Integrators connect a gripper's air beside a robot's forearm. This part holds the fittings in front of a window in a steel bracket. The window's centre is the datum; sizes in mm.

- Window: 94 wide, 54 high, 6 mm corners; hoses come through it from behind.
- Bracket threads: four M5, at 56 to either side, 29 above and 27 below.
- Fittings: six push-in bulkhead unions for 6 mm hose, thread M14, with 17 mm hexagons in front and behind. The rear nuts sit inside the window and must be reachable by spanner once the part is off.
- Two unions carry 5 bar; four are spare and plugged.
- Unions get swapped on site, in a clean room, so a scratched surface must not rust or flake.
- 150 wanted each year.

Spanners will scratch this plate, so it is bare stainless 304: there is no paint to flake and nothing to rust. It is laser-cut and tumbled, with no bends.

The window sets the pattern. A 17 mm hexagon is 19.6 mm over its corners. Two rows of three, 30 mm apart sideways and 29 mm in height, leave 9 mm or more between the nuts. The outermost nuts stay 7 mm from the window's sides and at least 2 mm from its upper and lower edges. The holes are 14.5 mm.

The plate is 128 x 72 mm, which puts the four 5.5 mm screw holes 8 mm inside its edges. The corners are rounded to 4 mm.

Air at 5 bar pushes on a 6 mm hose with only 14 N. A 2 mm sheet therefore carries the fittings easily. The unions' threads are 20 mm long, so sheet and 4 mm nut leave 14 mm over. With four screws out, the plate comes forward with all six unions on it.

CAD program (CadQuery, mm):

```python
"""Service plate. The origin is on the robot's elbow axis, x looks forward out of the bracket and z up. The window's centre, on the bracket's front face, is at (398, 210, 163)."""

import cadquery as cq

BRACKET = 6
CLEARANCE = {5: 5.5}

JUNCTION_X = 392
JUNCTION_LEFT = 276
JUNCTION_UNDER = 128
SERVICE_PLATE, SERVICE_SHEET = (146, JUNCTION_LEFT - 2, JUNCTION_UNDER, 200), 2
SERVICE_FACE = JUNCTION_X + BRACKET + SERVICE_SHEET
FORE_UNIONS = [(y, z) for z in (177, 148) for y in (180, 210, 240)]


def corners(sides, edge=7):
    y0, y1, z0, z1 = sides
    return [(y, z) for y in (y0 + edge, y1 - edge) for z in (z0 + edge, z1 - edge)]


SERVICE_SCREWS = corners(SERVICE_PLATE, 8)

y0, y1, z0, z1 = SERVICE_PLATE

sheet = (
    cq.Workplane("YZ", origin=(SERVICE_FACE - SERVICE_SHEET, 0, 0))
    .center((y0 + y1) / 2, (z0 + z1) / 2)
    .rect(y1 - y0, z1 - z0)
    .extrude(SERVICE_SHEET)
    .edges("|X")
    .fillet(4)
)

result = (
    sheet.faces(">X")
    .workplane(origin=(0, 0, 0))
    .pushPoints(SERVICE_SCREWS)
    .hole(CLEARANCE[5])
    .pushPoints(FORE_UNIONS)
    .hole(14.5)
)
```
